Rows of these pierce a woven sack from above and carry it until it has been slit and emptied.
- Each sits on a 25 mm stainless shaft, the datum, which swings 90° to drive it in and out. It must not turn or slide in the shaft.
- Below the shaft, 30 to 33 mm from its axis, lies a stripper plate. The part passes through a slot 16 mm wide that runs from 43 to 95 mm to one side of the axis.
- It should reach about 50 mm below that plate, and leave by the hole it made.
- Ten share 94 kg. With ramps and uneven sharing, allow 250 N on one.
- It must pierce woven plastic with little force and stay sharp.
- Worn ones are changed singly on site.
- Fertiliser and feed dust.
- 2,000 a year.

To leave by its own hole, the hook must lie on a circle about the shaft's axis. I bend 10 mm rod to a radius of 80 mm. It passes the slot about 74 mm from the axis and reaches 52 mm below the stripper.

The rod leaves the shaft straight, turns through a knee of radius 16, follows the circle for 71° and ends in a straight 14 mm tip. Two flats at 20° each make a lancet of the tip, which parts the threads instead of pushing them aside. The flats alone would leave it without an edge: it would end in a blunt face 2 mm wide and 0.4 mm thick, and its 45° shoulders would thicken from there to 3.3 mm. So after hardening, the end and both shoulders are ground at 30° from both sides to an edge under 0.1 mm thick, which takes 0.1 mm off the tip's length.

With the sack at the bottom of the circle, the bending is at most 250 N at 80 mm, or 20 N m: 204 MPa in straight 10 mm rod, and 1.3 times that, about 266 MPa, on the inside of the tight knee. The hardened steel bears that easily. Stainless 420 resists the dust and can be hardened. It is bent and milled soft, then hardened, tempered and ground, which gives edge and strength together.

The root goes through a cross hole in the shaft. A flat, 8 mm long and 1 deep, takes a set screw that both holds and clocks it.

The part in FreeCAD (millimetres):

```python
"""Hook. Out from the shaft along x, then on a circle about it; pointed.

The shaft's axis is z. The hook is drawn with its bottom toward +y: when it is driven in, down lies 75° from x toward y.
"""

import math
import FreeCAD as App
import Part
from FreeCAD import Vector


def polar(radius, angle):
    return radius * math.cos(math.radians(angle)), radius * math.sin(math.radians(angle))


HOOK_D = 10
HOOK_R = 80
HOOK_KNEE = 16
HOOK_ARC = 71
HOOK_TIP = 14
HOOK_ROOT = 12
HOOK_POINT = 4
HOOK_BEVEL, HOOK_LAND = 20, 0.4  # two flats make a lancet of the point
EDGE_BEVEL, EDGE_STOCK = 30, 0.1  # its end and shoulders are ground from both sides after hardening, to an edge this far behind the milled outline
SHANK_FLAT = (8, 1)
UP = Vector(0, 0, 1)


def prism(points, way):
    """A face through points, extruded along way."""
    return Part.Face(Part.makePolygon(points + points[:1])).extrude(way)


FORWARD = Vector(1, 0, 0)


def knee(radius):
    """Where a bend of this radius leaves the leg, and how far it turns to run into the circle about the shaft."""
    x = math.sqrt((HOOK_R - radius) ** 2 - radius ** 2)
    return x, 90 + math.degrees(math.atan2(radius, x))


def shank_flat(diameter):
    width, depth = SHANK_FLAT
    return Part.makeBox(width, 2 * depth, 2 * diameter, Vector(-width / 2, -diameter / 2 - depth, -diameter))


KNEE_X, KNEE_TURN = knee(HOOK_KNEE)
ARC_END = KNEE_TURN - 90 + HOOK_ARC
TIP_WAY = Vector(*polar(1, ARC_END + 90))
TIP_START = Vector(*polar(HOOK_R, ARC_END))
HOOK_END = TIP_START + TIP_WAY * HOOK_TIP


def bevel_cut(way):
    """What a flat of the point takes off, from ahead of the point back to where it has left the rod."""
    a, b = [HOOK_END + Vector(x, 0, way * (HOOK_LAND / 2 + x * math.tan(math.radians(HOOK_BEVEL)))) for x in (-2, 2 * HOOK_D)]
    y = HOOK_R - HOOK_D
    return prism([Vector(a.x, y, a.z), Vector(b.x, y, b.z), Vector(a.x, y, b.z)], Vector(0, 2 * HOOK_D, 0))


def edge_cut(turn):
    """What is ground off both sides of an edge: the end's at turn 0, the shoulders' at 45 either way."""
    inward, reach = Vector(*polar(1, ARC_END - 90 + turn)), 2 * HOOK_D
    at = HOOK_END + inward * (EDGE_STOCK - (HOOK_D / 2 - HOOK_POINT) * math.sin(math.radians(abs(turn))))
    high = reach * math.tan(math.radians(EDGE_BEVEL))
    side = inward.cross(UP)
    around = [(-2, -high), (reach, -high), (0, 0), (reach, high), (-2, high)]
    return prism([at + inward * x + UP * z - side * reach for x, z in around], side * (2 * reach))


root = Vector(HOOK_POINT - HOOK_ROOT, 0, 0)
path = Part.Wire([
    Part.makeLine(root, Vector(KNEE_X, 0, 0)),
    Part.makeCircle(HOOK_KNEE, Vector(KNEE_X, HOOK_KNEE, 0), UP, -90, KNEE_TURN - 90),
    Part.makeCircle(HOOK_R, Vector(0, 0, 0), UP, KNEE_TURN - 90, ARC_END),
])
section = Part.Wire([Part.makeCircle(HOOK_D / 2, root, FORWARD)])
rod = path.makePipeShell([section], True, False)

straight = HOOK_TIP - HOOK_POINT
tip = Part.makeCylinder(HOOK_D / 2, straight, TIP_START, TIP_WAY)
tip_point = Part.makeCone(HOOK_D / 2, HOOK_D / 2 - HOOK_POINT, HOOK_POINT, TIP_START + TIP_WAY * straight, TIP_WAY)
root_point = Part.makeCone(HOOK_D / 2, HOOK_D / 2 - HOOK_POINT, HOOK_POINT, root, FORWARD * -1)
hook = rod.multiFuse([tip, tip_point, root_point]).removeSplitter()

for way in (1, -1):
    hook = hook.cut(bevel_cut(way))
for turn in (-45, 0, 45):
    hook = hook.cut(edge_cut(turn))
hook = hook.cut(shank_flat(HOOK_D))

result = hook.removeSplitter()
Part.show(result)
```
